- Function: backs up the preload spring of a motor's rear bearings and keeps dust from them.
- Datum: rear face of the bearing housing.
- Housing: bore 32.01; four M3 threads at radius 19.5, at 45, 135, 225 and 315°, for screws with heads 5.7 across and 1.65 high.
- Bearing: its outer ring ends 3.5 mm inside the bore.
- Wave spring: 31.7 outside, 25.3 inside; gives 90 N when pressed to 2.0 mm.
- A fan hub, 20 across, turns through the middle at 24,000 rpm. The fan's back plate is 4.5 mm behind the datum.
- Air full of fine dust blows past.
- Output: 5,000 a year.

The spring must be pressed to 2.0 mm and the bearing lies 3.5 mm deep, so the spigot is 1.5 long. Its force does not depend on screw torque, because the disc seats on the housing.

The spigot is 31.95 across, with 0.06 of play in the bore. The centre hole is 20.6, which leaves 0.3 mm a side round the hub. At the worst offset 0.27 mm remains, so nothing rubs and little dust gets through.

The disc is 45 across and 2 thick. With the screw heads on top it stands 3.65 mm high, 0.85 mm short of the fan. The heads lie wholly on the disc.

The load is just 90 N over four screws, so aluminium 6061-T6 is enough. The part is turned from bar, then drilled with four 3.4 mm holes.

The model, in build123d:

```python
"""Bearing cover."""

from math import cos, radians, sin
from build123d import *

SLIP = 0.05
RUNNING_GAP = 0.3
CLEAR = {3: 3.4, 4: 4.5}
MOUTH_FRONT = 8
CARRIER_L = 149
B7002 = REAR_BORE, REAR_INNER, REAR_OUTER, REAR_D, REAR_W, REAR_CORNER = 15, 20, 27, 32, 9, 0.3
REAR_SET = 2 * REAR_W
FLANGE_T = 9
SPIGOT_L = 8.5
STACK_L = 82
CUFF = 3
HEAD_L = 17
HEAD_GAP = 3
STACK_DEPTH = SPIGOT_L + HEAD_GAP + HEAD_L + CUFF  # from the front of the tube that holds the motor's stator, back to the stator's core
WAVE_L = 2
CAP_D = 45
CAP_T = 2
CAP_SCREW_R = 19.5
CAP_ANGLES = (45, 135, 225, 315)
CARRIER_AT = -MOUTH_FRONT
STACK_AT = CARRIER_AT - STACK_DEPTH - STACK_L
HEAD_AT = STACK_AT - CUFF - HEAD_L
REAR_SET_AT = HEAD_AT - HEAD_GAP
WAVE_AT = REAR_SET_AT - REAR_SET - WAVE_L
REAR_AT = CARRIER_AT - CARRIER_L
REAR_FACE_AT = REAR_AT - FLANGE_T
CAP_SPIGOT = WAVE_AT - REAR_FACE_AT
UP = (Align.CENTER, Align.CENTER, Align.MIN)
DOWN = (Align.CENTER, Align.CENTER, Align.MAX)


def polar(r, angle):
    return r * cos(radians(angle)), r * sin(radians(angle))


with BuildPart() as cover:
    Cylinder(CAP_D / 2, CAP_T, align=DOWN)
    Cylinder((REAR_D - SLIP) / 2, CAP_SPIGOT, align=UP)
    Hole(REAR_INNER / 2 + RUNNING_GAP)
    with Locations(*[polar(CAP_SCREW_R, a) for a in CAP_ANGLES]):
        Hole(CLEAR[3] / 2)

result = cover.part
```
